- Props the roof of a small robot and takes the front end of a cover on which people set 25 kg. Design for the whole 245 N.
- Datum: ground, midway between the wheels; x forward, z up.
- Below: a cross member's rear face at x 36, top at z 103.5, with M4 threads at y ±80 and ±97, z 91.
- Above: the roof deck's rear lip, face at x 36, z 175 to 207, M4 threads at y ±20, z 183.
- Behind: the cover's front lip, 1.9 mm thick, front face at x 32. It has an 85 x 2.2 mm slot, upper edge at z 197, and arrives from the rear with 14 mm of travel.
- Hull flanks inside: y ±114 at z 125, ±54 at z 197.
- Leads cross between the bays: keep 120 mm of width free up to z 130, and 70 mm at z 160.
- 100 are needed yearly; sheltered, but damp.

The load arrives at the top centre and must leave at the sides, clear of the leads, so the piece is an arch. Its legs are 33 mm wide and stand on the cross member with two screws each. The opening is 144 mm wide up to z 135 and still 80 mm at z 164.

The cover needs something to slide onto. I bend the arch's top edge rearward into a shelf, 84 mm wide and 14 mm long, at z 197. Its sides taper by 2 mm towards the tip, which helps it find the slot. The lip bears about 4 mm from the web, so the stress is 245 x 4 / 32 = 31 MPa, far below the yield of 5052.

One gauge, 1.52 mm, and one bend do it all. The finish is anodising and not powder: it adds next to no thickness, so the shelf keeps more of its play in a 2.2 mm slot that is itself coated.

CAD program (CadQuery, mm):

```python
"""Bulkhead. An arch that props the roof deck; the rear cover's front lip bears on the root of its short shelf"""

from math import cos, radians
import cadquery as cq

SIDES = (1, -1)
SHEET_T = 1.52  # stock gauge of the hull; it bends to an inner radius of its thickness
CORNER_R = 2
M4_CLEAR = 4.5
BULKHEAD_X = 36
BULKHEAD_Y, BULKHEAD_LOW_Z, BULKHEAD_KNEE_Z = 105, 82, 125
SHELF_Y, SHELF_Z, SHELF_L, SHELF_TAPER = 42, 197, 14, 2  # the bulkhead's shelf, which enters the rear cover's front lip
ARCH_Y, ARCH_KNEE_Z, ARCH_TOP_Y, ARCH_TOP_Z = 72, 135, 40, 164
BULKHEAD_SCREW_Y = (80, 97)
BULKHEAD_SCREW_Z = 91
DECK_SCREW_Y = 20
DECK_SCREW_Z = 183

BEND_R = 2 * SHEET_T  # outer radius
BEND_X, BEND_Z = BULKHEAD_X - BEND_R, SHELF_Z - BEND_R  # the bend's axis


def both_sides(half):
    """A symmetric outline from its left half."""
    return [*half, *((-y, other) for y, other in reversed(half))]


# The arch, up to where the bend begins
shoulder_y = SHELF_Y + BEND_R * (BULKHEAD_Y - SHELF_Y) / (SHELF_Z - BULKHEAD_KNEE_Z)
half = [(shoulder_y, BEND_Z), (BULKHEAD_Y, BULKHEAD_KNEE_Z), (BULKHEAD_Y, BULKHEAD_LOW_Z), (ARCH_Y, BULKHEAD_LOW_Z), (ARCH_Y, ARCH_KNEE_Z), (ARCH_TOP_Y, ARCH_TOP_Z)]
arch = (
    cq.Workplane("YZ", origin=(BULKHEAD_X, 0, 0))
    .polyline(both_sides(half)).close()
    .extrude(-SHEET_T)
    .edges("|X and (not >Z)").fillet(CORNER_R)
)

# The shelf, drawn with y across and x up
shelf = (
    cq.Workplane("YX", origin=(0, 0, SHELF_Z))
    .polyline(both_sides([(SHELF_Y, BEND_X), (SHELF_Y, BULKHEAD_X - SHELF_L / 2), (SHELF_Y - SHELF_TAPER, BULKHEAD_X - SHELF_L)])).close()
    .extrude(SHEET_T)
    .edges("|Z and (not >X)").fillet(CORNER_R)
)

# The bend between them
diagonal = cos(radians(45))
bend = (
    cq.Workplane("XZ", origin=(BEND_X, 0, BEND_Z))
    .moveTo(BEND_R, 0)
    .threePointArc((BEND_R * diagonal, BEND_R * diagonal), (0, BEND_R))
    .lineTo(0, SHEET_T)
    .threePointArc((SHEET_T * diagonal, SHEET_T * diagonal), (SHEET_T, 0))
    .close()
    .extrude(SHELF_Y, both=True)
)

screws = [(side * y, BULKHEAD_SCREW_Z) for side in SIDES for y in BULKHEAD_SCREW_Y]
screws += [(side * DECK_SCREW_Y, DECK_SCREW_Z) for side in SIDES]
holes = (
    cq.Workplane("YZ", origin=(BULKHEAD_X, 0, 0))
    .pushPoints(screws)
    .circle(M4_CLEAR / 2)
    .extrude(-SHEET_T)
)

result = arch.union(bend).union(shelf).cut(holes)
```
